- The neck between a robot's tool flange and a suction gripper for sacks.
- It joins two round stainless plates whose facing sides are 185 mm apart. Each plate gets a socket 4 mm deep, bored to suit this part, and is welded to it.
- Both plates have M10 cap screws on a 125 mm circle, whose heads face the neck. Keep within 100 mm diameter so that they can be reached.
- Load: 50 kg of gripper and sack, centred 250 mm below the neck's lower end, swung sideways at up to 2 g.
- Wiped down often; paint would chip.
- 300 a year.

Sideways swinging decides the section: 50 × 9.81 × 2 = 981 N on a lever of 435 mm puts 427 Nm on the upper end. A round tube takes that equally from every side, and it comes ready to saw.

I choose 80 × 10 mm in stainless 304, for the sake of the welds. For one swing 45 × 5 mm would be ample: its section modulus is 5,670 mm³, so the stress is 75 MPa, well under the roughly 210 MPa at which 304 yields. But every sack swings the neck both ways, so the stress at the weld, where it is highest, would range over up to 150 MPa. A fillet weld round a tube bears a range of about 40 MPa for two million swings, and 150 MPa for only some 40,000. So thin a neck would crack there and drop gripper and sack.

At 80 × 10 mm the section modulus of 34,400 mm³ brings the range down to 25 MPa, under the 29 or so that such a weld bears without end. The sockets are bored to suit, and the welds are fillets of 7 mm throat, which stay just within the 100 mm. The tube leaves 14 mm to the screw heads, and its weld just over 4; a hexagon key, which stands in the middle of the head, has room beside it.

The length is 193 mm: 185 between the plates and 4 in each socket. The sockets set the tube on centre, but are too shallow to set it square: the plates rest on its ends. These must be sawn square within 0.2 mm, which a good cold saw holds, and need no turning. Stainless needs no paint.

The model, in CadQuery:

```python
"""Stem tube."""

import cadquery as cq

STEM_D = 80  # with its fillet welds it stays within 100
STEM_WALL = 10
STEM_L = 185

d = STEM_D
bore = STEM_D - 2 * STEM_WALL
thickness = STEM_L + 8

result = cq.Workplane("XY").circle(d / 2).circle(bore / 2).extrude(thickness)
```
